We need 80 bushes a year for the pivots of an aircraft actuator. Each one lines a socket in a stainless steel housing and turns on a fixed 35 mm trunnion pin.

Take the housing's outer pad face as zero. The socket is 42 mm in diameter and 20 mm deep, and its mouth opens into a recess 57 mm across and 5 mm deep. Nothing may stand proud of the pad face.

The two pivots share 25 kN, so each bush carries 12.5 kN square to the pin, in either direction, while the actuator swings slowly through part of a turn. Fitters push the pin in from outside without a clear view of the hole. Expect rain, grit and -55 to +70 °C.

The bush swings slowly on the pin under load, so the bore has to resist wear more than heat. I turn the bush from 16MnCr5, case-harden it, and grind it inside and outside.

The straight bore is 14.5 mm long, which gives 12,500 / (35 × 14.5) = 25 MPa on the pin. The wall is 3.5 mm, all that the socket leaves. The outside is 0.03 mm over the 42 mm seat, so the bush presses in and stays put. That closes the bore by about 0.02 mm. A bore ground to 35.00 mm would end at 34.98 mm, and a full 35 mm pin would not go in. So I grind it to 35.05 to 35.07 mm before pressing; once pressed in, it clears the pin by 0.03 to 0.05 mm.

A 5 mm flange fills the recess and ends flush with the pad. It is 56.6 mm across, so the ground seat locates the bush and the flange does not. The inner end stops 0.5 mm short of the socket's floor, which lets the flange seat first.

The mouth flares from 35 to 49 mm over the last 4.5 mm, to guide a pin that the fitter cannot see. Blackening gives light protection; the bore still needs grease. A plain bore has nothing to spread grease along it, or to let grease and air out from behind the pin in the blind socket. So a groove 3 mm wide and 1 mm deep runs along the whole straight bore and out into the flare. I cut it before hardening, and it leaves 2.5 mm of wall. Press the bush in with the groove square to the load, where the pin doesn't bear. Pack groove and flare with grease before the pin goes in, and again at each service: the grease in the flare is all that keeps rain and grit out.

The model, in OpenSCAD:

```openscad
// Gimbal bush.

$fn = 180;

PRESS = 0.03;  // on a shaft that is pressed in
SOCKET_SEAT = 42;
SOCKET_DEPTH = 20;
SOCKET_FLANGE = 57;
SOCKET_RECESS = 5;
BORE = 35.06;  // 35.05 to 35.07 before pressing, which closes it by about 0.02
FLARE = 49;
FLARE_DEPTH = 4.5;
EDGE = 0.5;  // breaks the square outer corners
GROOVE_WIDTH = 3;  // for grease; it stands square to the load
GROOVE_DEPTH = 1;

start = -SOCKET_DEPTH + 0.5;
eps = 0.01;

// The half section of the bush, anticlockwise, with its square outer corners broken.
module half_section() {
    bore = BORE / 2;
    seat = (SOCKET_SEAT + PRESS) / 2;
    flange = (SOCKET_FLANGE - 0.4) / 2;
    polygon([
        [bore + EDGE, start],
        [seat - EDGE, start],
        [seat, start + EDGE],
        [seat, -SOCKET_RECESS],
        [flange - EDGE, -SOCKET_RECESS],
        [flange, -SOCKET_RECESS + EDGE],
        [flange, -EDGE],
        [flange - EDGE, 0],
        [FLARE / 2, 0],
        [bore, -FLARE_DEPTH],
        [bore, start + EDGE]
    ]);
}

// What the groove takes from the +X side of the bore; it runs out in the flare.
module grease_groove() {
    translate([0, -GROOVE_WIDTH / 2, start - eps])
        cube([BORE / 2 + GROOVE_DEPTH, GROOVE_WIDTH, -start + 2 * eps]);
}

// for a 35 mm trunnion
difference() {
    rotate_extrude() half_section();
    grease_groove();
}
```
